The motor of a lifting mixer head is fixed to this part, which two steel webs join to the guide sleeves behind it. Datum: the centre of the motor's four foot holes, x across, z up.

- Front: motor feet with 7 mm holes at (±56, ±45). The feet reach x = ±68 and run from z = −63 to 59.
- Back: two weldable webs, 6.35 mm thick, centred on x = ±33 and running from z = −36 to 24.
- Back: a cable clip with a 5.5 mm hole at (56, −20).

The motor and its tool weigh about 7 kg, and someone may push down on them with 200 N. Both act 71 mm in front of the feet. The nuts or heads at the back must be reachable beside the webs. Paint splashes; 400 a year.

Flat feet in front and flat web edges behind call for a flat plate. I use S235, which welds well, laser-cut to 136 × 126 mm so that it backs the motor's feet over their full width and length.

The load is 200 + 69 = 269 N at 71 mm, or 19 N m. Over the 90 mm between bolt rows, the upper pair pulls with 212 N, 21 mm above the webs' ends. Across the plate there, 212 × 21 / (136 × 6.35² / 6) = 5 MPa. The 6.35 mm thickness has plenty in hand; it matches the webs for welding and gives the cable clip a full M5 thread.

The motor's holes are 6.6 mm, for M6 bolts with nuts behind, outside the webs. The clip's thread is tapped after welding. Powder coat stands up to the splashes.

CAD program (OpenSCAD, mm):

```openscad
// Carriage plate, drawn lying flat: y here is the brief's z (up).
// The back, where the webs are welded, is at z = 0; the motor's feet sit on the face at z = plate_t.

$fn = 96;

plate_t = 6.35;
motor_a = 112;
motor_b = 90;
carriage_w = 136;
carriage_h = 126;
clear_m6 = 6.6;
motor_bolts = [for (z = [-1, 1], x = [-1, 1]) [x * motor_a / 2, z * motor_b / 2]];
clip_on_carriage = [56, -20];
width = carriage_w;
depth = carriage_h;
thickness = plate_t;
radius = 2;
holes = [[clear_m6, motor_bolts], [5, [clip_on_carriage]]];

module rounded_rectangle(size, r) {
    offset(r = r)
        square([size[0] - 2 * r, size[1] - 2 * r], center = true);
}

linear_extrude(height = thickness)
    difference() {
        rounded_rectangle([width, depth], radius);
        for (hole = holes, place = hole[1])
            translate(place)
                circle(d = hole[0]);
    }
```
